Each leg of a small hand-posed figure hangs on a 7 mm steel ball under the pelvis. The piece wanted here closes the socket from below.
- Datum: ball centre; x along the stud, y back, z up.
- The pelvis forms the upper half socket, with a flat underside at z +0.3 from y −5.3 to 8.1.
- In front, a brass sleeve of 4.7 mm diameter comes down from the pelvis at y −8.3 and ends at z −4.5, with an M2 screw through it. A second M2 screw position is at y 5.5. Both are driven from below.
- The ball's neck, 3.2 mm, leans 20° each way. The stud leaves toward opposite sides on the two legs.
- A keel of the pelvis stands 3.9 mm from the ball's centre plane, on the side away from the stud.
- Holding torque 200 N·mm at friction 0.2, adjustable, and lasting while plastic settles.
- 400 a year, one shape for both legs if possible.

200 N·mm on a 7 mm ball takes 200 / (2 × 0.2 × 3.5) = 143 N. The cap spans from the sleeve in front to the adjusting screw behind, with the ball between them. The rear screw carries 0.6 of the force, 86 N, and the front one 57 N. A gap of 0.6 mm to the pelvis leaves travel for tightening.

The front steps down to meet the sleeve and is 3.5 mm thick there. At the step, 57 N × 3 mm over 7 × 3.5² / 6 gives 12 MPa, low for PA12. The cap bends most under the ball, where 4.5 mm is left: 57 N × 8.3 mm over 7 × 4.5² / 6 gives 20 MPa, still under half of the 45 MPa or so that sintered PA12 bears. A rebate across the underside, 5.3 mm wide, 1.5 deep and open at the back, takes the rear screw's head and a wave washer that keeps the grip as the nylon creeps. The front head sits in a 4 mm recess.

The keel limits the width: 7 mm leaves 0.4 mm beside it. The ball's seat opens at 50° to both sides, so the cap fits either leg. I have it laser-sintered, as 400 a year are too few for a tool.

CAD program (CadQuery, mm):

```python
"""Hip cap. Clamps the hip ball: its front is tied to the pelvis through a sleeve, and the rear screw, with a wave washer and a lock nut, sets the friction.
The ball's centre lies at (0, 7.5, -24.5) here."""

import math
import cadquery as cq

CLEAR = 2.3
HEAD_ROOM = 4
WAVE_ROOM = 5.4  # width of the cut for the DIN 137 M2 wave washer under the rear screw's head
WAVE_T = 0.5
MID_SLEEVE = 6
CLAMP_GAP = 0.3
BALL_D = 7
SOCKET_MOUTH = 50
HIP_BALL, HIP_HALF, HIP_TIE_Y, HIP_SCREW_Y = (7.2, 7.5, -24.5), 3.5, -0.8, 13
HIP_POST_TOP = -23
HIP_CAP_BOTTOM = -32.5


def ball_seat(at, diameter=BALL_D, mouth=SOCKET_MOUTH, reach=6):
    """The ball's room, with a conical mouth towards either side."""
    seat = cq.Workplane("YZ", origin=at).sphere(diameter / 2)
    slope = math.tan(math.radians(mouth))
    for way in (1, -1):
        start = cq.Vector(*at) + cq.Vector(way, 0, 0)
        cone = cq.Solid.makeCone(slope, slope * reach, reach - 1, start, cq.Vector(way, 0, 0))
        seat = seat.union(cq.Workplane(obj=cone))
    return seat


seat, bottom, top = HIP_POST_TOP - MID_SLEEVE, HIP_CAP_BOTTOM, HIP_BALL[2] - CLAMP_GAP
cap = (
    cq.Workplane("YZ")
    .polyline([(-4.4, seat), (2.2, seat), (2.2, top), (15.6, top), (15.6, bottom), (-4.4, bottom)])
    .close()
    .extrude(HIP_HALF, both=True)
    .faces("<X or >X")
    .edges()
    .chamfer(0.4)
)
cap = cap.cut(ball_seat((0, *HIP_BALL[1:])))

base = cq.Workplane("XY", origin=(0, 0, bottom))
cap = (
    cap.cut(base.pushPoints([(0, HIP_TIE_Y), (0, HIP_SCREW_Y)]).circle(CLEAR / 2).extrude(8))
    .cut(base.center(0, HIP_TIE_Y).circle(HEAD_ROOM / 2).extrude(1))
    .cut(
        cq.Workplane("XY", origin=(0, HIP_SCREW_Y, bottom))
        .box(2 * HIP_HALF, WAVE_ROOM, 1 + WAVE_T, centered=(True, True, False))
    )
)

result = cap
```
